A satellite antenna has to stand upright on a level round tube, 40 mm outside, beside the hub of a drone. Please design the upper half of its mount. Heights are from the tube's axis.

The lower half is a strap with four tapped M3 holes, 18 mm apart along the tube and 55 across it. Its top faces end 0.5 mm below the axis, and M3 x 16 cap screws come from above. The antenna weighs 22 g, is 58 mm tall and 26 across its foot, and has an M12 x 1 stud 10 mm long. Its lead drops straight down from the stud into a grommet in the tube's top, 9 mm across and 1.2 high. The hub's cover rises to 76 mm, and the antenna's top should clear that by 20 mm or more. The mount must not creep round the tube under vibration. 300 a year, outdoors.

Clamping round the tube spares it any holes for the mount. The saddle stops 0.5 mm above the axis, so 1 mm stays open to the strap and the four screws really squeeze the tube. The ears reach up to 8 mm, which lets an M3 x 16 screw fill the strap's thread.

A boss puts the antenna's foot at 46 mm. The antenna's top is then at 104, which is 28 over the hub's cover. The boss is 28 mm across, so the 26 mm foot rests on it fully. The M12 x 1 bore runs right through: the stud takes the top 10 mm, the lead falls through the rest, and the 9 mm grommet fits inside it.

Saddle and boss are milled as one from 6061-T6, then anodised. The body is 30 mm long, which leaves 6 mm from each screw's axis to the end. The weight is trivial; the thread and the clamp set the sizes.

The part in CadQuery (millimetres):

```python
"""Antenna saddle."""

import cadquery as cq

TUBE_D = 40
CLEAR = {3: 3.4, 4: 4.5}
SADDLE_L = 30
SADDLE_Y = 32
SADDLE_EAR = 8
SADDLE_TOP = 23
SADDLE_GAP = 0.5
SADDLE_SCREWS = [(sx * 9, sy * 27.5) for sx in (1, -1) for sy in (1, -1)]
SOCKET_D = 28
SOCKET_TOP = 46
ANTENNA_THREAD = 12


def saddle(boss_d, boss_top, screw_hole):
    half = [(SADDLE_Y, SADDLE_GAP), (SADDLE_Y, SADDLE_EAR), (21.5, SADDLE_EAR), (15.5, SADDLE_TOP)]
    hollows = cq.selectors.BoxSelector((-1, -22, SADDLE_EAR - 0.5), (1, 22, SADDLE_EAR + 0.5))
    body = (
        cq.Workplane("YZ")
        .polyline(half + [(-y, z) for y, z in reversed(half)])
        .close()
        .extrude(SADDLE_L / 2, both=True)
        .edges(hollows)
        .fillet(4.2)
    )
    tube = cq.Workplane("YZ").circle(TUBE_D / 2).extrude(SADDLE_L, both=True)
    boss = cq.Workplane("XY", origin=(0, 0, SADDLE_TOP)).circle(boss_d / 2).extrude(boss_top - SADDLE_TOP)
    screws = cq.Workplane("XY").pushPoints(SADDLE_SCREWS).circle(screw_hole / 2).extrude(SADDLE_TOP)
    return body.cut(tube).union(boss).cut(screws)


bore = cq.Workplane("XY").circle(ANTENNA_THREAD / 2).extrude(SOCKET_TOP)

result = saddle(SOCKET_D, SOCKET_TOP, CLEAR[3]).cut(bore)
```
